The two prism housings of a binocular head each swing on a hollow screw, with the light passing through its middle. The screw is also the bearing and keeps the friction spring loaded. Heights run from the face on which the housing turns.

- Under the face: an M15 × 0.75 thread, at least 7 mm deep.
- Housing floor: aluminium, 3 mm thick, bore 17 mm.
- On the floor: a hardened washer 17 × 30 × 1 mm, its top at 4 mm.
- On that: a wave washer, 29 mm outside and 21.5 inside, which gives 200 N when held at 0.6 mm height.
- A glass prism begins at 7 mm.
- At least 11 mm must stay clear for the light.
- A user who leans on the eyepieces tips the housing with up to 4.6 N m. It may lift by 0.15 mm at most, and must settle again.
- The screw is tightened from above, before the prism goes in, and thread locker keeps the swinging housing from undoing it. Each head needs two, so 6,000 a year.

All the work is done by a row of steps on one axis, so the screw is turned from brass bar in one family of cuts. Brass runs well in an aluminium bore.

The thread pulls a shoulder onto the face, so every height above it is fixed by turning and not by how hard the screw is tightened. The journal is 16.97 mm across in the 17 mm bore and 4.1 mm high. There the screw widens to 21 mm, 0.1 mm above the hardened washer. In normal use nothing touches; a housing that tips is caught after 0.1 mm.

The 21 mm step also centres the wave washer. At 4.6 mm the 29 mm collar begins and holds the spring at exactly 0.6 mm. The collar is 2 mm thick and ends at 6.6 mm, 0.4 mm under the glass.

The bore is 12 mm. With so little height over it there is no room for a hexagon, so two 2 mm holes, 1.1 mm deep, take a pin spanner.

CAD program (FreeCAD, mm):

```python
"""Hinge screw. z = 0 is the lower end of its thread; the face on which the housing turns lies at z = 5."""

import FreeCAD as App
import Part
from FreeCAD import Vector

Z = Vector(0, 0, 1)

HINGE_THREAD = (15, 0.75)
HINGE_SCREW_HOLES = [(8.7, 0, 11.6), (-8.7, 0, 11.6)]  # for a pin spanner

ease = 0.3

# Outside and inside of the turned piece as (r, z), with the edges broken
outside = [
    (HINGE_THREAD[0] / 2 - ease, 0),
    (HINGE_THREAD[0] / 2, ease),
    (HINGE_THREAD[0] / 2, 3.7),
    (13.9 / 2, 3.7),
    (13.9 / 2, 5),
    (16.97 / 2 - ease, 5),
    (16.97 / 2, 5 + ease),
    (16.97 / 2, 9.1),
    (21 / 2, 9.1),  # this step stands 0.1 over the hardened washer, and catches a housing that is forced to tip
    (21 / 2, 9.6),
    (29 / 2 - ease, 9.6),
    (29 / 2, 9.6 + ease),
    (29 / 2, 11.6 - ease),
    (29 / 2 - ease, 11.6),
]
inside = [
    (12 / 2 + ease, 0),
    (12 / 2, ease),
    (12 / 2, 11.6 - ease),
    (12 / 2 + ease, 11.6),
]

points = [Vector(r, 0, z) for r, z in outside + inside[::-1]]
profile = Part.Face(Part.makePolygon(points + [points[0]]))
piece = profile.revolve(Vector(0, 0, 0), Z, 360)

drills = [Part.makeCylinder(2 / 2, 1.1, Vector(*at), -Z) for at in HINGE_SCREW_HOLES]

result = piece.cut(drills)
Part.show(result)
```
